A small satellite positioning antenna must sit on top of a level steel tube, 42.4 mm in diameter, with a free view of the sky. Its body is 40 mm wide along the tube and has an M4 thread in each end face, on one common axis. A wider cap overhangs the body from 8.5 mm above that axis. The axis should lie 40 mm above the tube's crown, which leaves room for the lead and its plug. Design the holder. The antenna weighs 50 g, but a branch may push it along the tube with 50 N. It is outdoors on an unmanned carrier, of which 100 are built a year.

The two threads face outward from the body, so a U with one screw through each leg holds it simply. I bend it from a strip of 2 mm S235: 44 mm wide outside, for the 40 mm body, and 48 mm high. The legs end 8 mm above the middle of the 4.5 mm screw holes and so stay 0.5 mm clear of the cap.

The push of 50 N is shared by two legs. Each bends with 25 N × 40 mm = 1.0 N m on 16 × 2² / 6 = 10.7 mm³, or 94 MPa, against 235.

The strip is only 16 mm wide, because its flat base is welded to a round tube. At that width the gap under each edge is 1.6 mm, which a weld can fill. The legs are taller than the base is wide, so the second bend needs a gooseneck punch that clears the first leg. Powder coating follows the welding.

The part in build123d (millimetres):

```python
"""Antenna fork."""

from build123d import *

CLEAR = {3: 3.4, 4: 4.5, 5: 5.5, 6: 6.6, 8: 9, 10: 11, 12: 13.5, 14: 15.5, 16: 16.5}  # clearance holes
SKIN = 2
SKIN_R = 2
FORK_W = 44
FORK_D = 16
FORK_H = 48


def outline(*corners):
    """A face through (x, y) corners; a third number is that corner's radius."""
    points = [Vector(c[0], c[1]) for c in corners]
    face = Face(Wire.make_polygon(points))
    if face.normal_at().Z < 0:
        face = Face(Wire.make_polygon(points[::-1]))
    for corner, point in zip(corners, points):
        if len(corner) > 2:
            face = face.fillet_2d(corner[2], [face.vertices().sort_by_distance(point)[0]])
    return face


def both_halves(corners):
    """The corners of one half, then their mirror images across x = 0."""
    return [*corners, *[(-c[0], *c[1:]) for c in reversed(corners)]]


def left_of(a, b):
    return Vector(a[1] - b[1], b[0] - a[0]).normalized()


def offset_corner(a, b, c, first, second):
    """Where a-b and b-c meet once they are moved to their left by first and second."""
    m, n = left_of(a, b), left_of(b, c)
    turn = m.cross(n).Z
    return (b[0] + (first * n.Y - second * m.Y) / turn, b[1] + (second * m.X - first * n.X) / turn)


def bent_section(path, t, r):
    """The section of a folded sheet that lies to the left of path."""
    near, far = [path[0]], [tuple(Vector(path[0]) + left_of(*path[:2]) * t)[:2]]
    for a, b, c in zip(path, path[1:], path[2:]):
        outside = left_of(a, b).cross(left_of(b, c)).Z > 0
        near.append((*b, r + t if outside else r))
        far.append((*offset_corner(a, b, c, t, t), r if outside else r + t))
    return outline(*near, path[-1], tuple(Vector(path[-1]) + left_of(*path[-2:]) * t)[:2], *far[::-1])


def facing(at, way):
    """A place whose z points that way."""
    return Plane(origin=at, z_dir=way).location


with BuildPart() as fork:
    extrude(Plane.XZ * bent_section(both_halves([(-FORK_W / 2, FORK_H), (-FORK_W / 2, 0)]), SKIN, SKIN_R), FORK_D / 2, both=True)
    with Locations(facing((0, 0, FORK_H - 8), (1, 0, 0))):
        Hole(CLEAR[4] / 2, FORK_W)

result = fork.part
```
